Side wall of a tracked robot's hull. It closes a folded belly sheet and carries the track drive and four suspension pivots. Datum: sprocket axis; x to the rear, z up, in mm.

- Belly's outer line: (-902, 115), (-902, 7), (-824, -68), (31, -68), (66, -28), (66, 90); outer bend radius 7. A rear step has its top at z 93 and its riser at x 14; the rim is at z 115.
- Drive: an 85 pilot passes through the wall into the gear motor's flange. Six M8 on a 106 circle, the first on +x; two M6 at z ±51.
- M20 pivot studs at (-735, -23), (-657, 11), (-462, 11), (-267, 11), shared with a 10 mm outer rail that ends at x -104.
- Four bosses with 12 mm spigots at z 105, x -797 to -197, pitch 200.
- Loads, both 98 mm outside the wall: 2,250 N up on a wheel, and 3,050 N of track pull on the sprocket.
- Wet, outdoor use. 240 a year.

Everything here lies in one plane, so the wall is a flat laser-cut plate of S235 that welds readily to the belly. It is 4 mm thick. A wheel gives up to 2,250 × 0.098 = 220 N m, which the rail spreads. The track gives 3,050 × 0.098 = 299 N m at the drive, where only the drive's flanges stiffen the wall; its flexing is to be tested.

The outline follows the belly's outer faces, with 7 mm corners where the sheet bends, so the weld gap stays even. At the rear it steps down for the ledge.

The drive opening is 86.5 mm. It clears the 85 mm pilot, because the gear motor's flange does the centring and a cut, welded wall would not be accurate enough. The pivot holes are 20.4 mm and the boss holes 12.3 mm. The seats of motor and bearing housing are masked when the welded tub is powder-coated.

The model, in CadQuery:

```python
"""Tub side, drawn flat: x points to the rear, y is the brief's z, and the thickness runs along z.

The origin is the robot's, not the brief's datum: the sprocket's axis lies at (424, 163).
"""

import math
import cadquery as cq


def sin(degrees):
    return math.sin(math.radians(degrees))


def cos(degrees):
    return math.cos(math.radians(degrees))


def polar(radius, degrees, centre=(0, 0)):
    return centre[0] + radius * cos(degrees), centre[1] + radius * sin(degrees)


CLEAR = {3: 3.4, 4: 4.5, 5: 5.5, 6: 6.6, 8: 9, 10: 11, 12: 13}
SHEET, BEND_R = 3, 4
TUB_WALL = 4
TUB_FRONT, TUB_REAR, FLOOR_Z, TUB_TOP = -478, 490, 95, 278
LEDGE_X, LEDGE_Z = 438, 256
BELLY = [(TUB_FRONT, TUB_TOP), (TUB_FRONT, 170), (-400, FLOOR_Z), (455, FLOOR_Z), (TUB_REAR, 135), (TUB_REAR, LEDGE_Z - SHEET)]
SKIRT_SPIGOT = 12
SKIRT_SCREWS = [(-373 + 200 * k, 268) for k in range(4)]
PIVOTS = [(-233 + 195 * k, 174) for k in range(3)]
BOGIE = (-311, 140)
SPROCKET = (424, 163)
DRIVE_PILOT = 85
DRIVE_PCD = 106
DRIVE_WALL_HOLE = DRIVE_PILOT + 1.5
MOTOR_SCREWS = [(0, -51), (0, 51)]


def shifted(points, by, way=1):
    return [(x + way * by[0], z + way * by[1]) for x, z in points]


def circle_of(count, pcd, start=0):
    return [polar(pcd / 2, start + 360 * k / count) for k in range(count)]


result = (
    cq.Workplane("XY")
    .polyline([*BELLY[:-1], (TUB_REAR, LEDGE_Z), (LEDGE_X, LEDGE_Z), (LEDGE_X, TUB_TOP)])
    .close()
    .extrude(TUB_WALL)
    # the belly's four corners, all below the ledge
    .edges("|Z")
    .filter(lambda e: e.Center().y < LEDGE_Z - SHEET)
    .fillet(BEND_R + SHEET)
    .faces(">Z")
    .workplane(origin=(0, 0, 0))
    .pushPoints([BOGIE, *PIVOTS])
    .hole(20.4)
    .pushPoints([SPROCKET])
    .hole(DRIVE_WALL_HOLE)
    .pushPoints(shifted(MOTOR_SCREWS, SPROCKET))
    .hole(CLEAR[6])
    .pushPoints(shifted(circle_of(6, DRIVE_PCD), SPROCKET))
    .hole(CLEAR[8])
    .pushPoints(SKIRT_SCREWS)
    .hole(SKIRT_SPIGOT + 0.3)
)
```
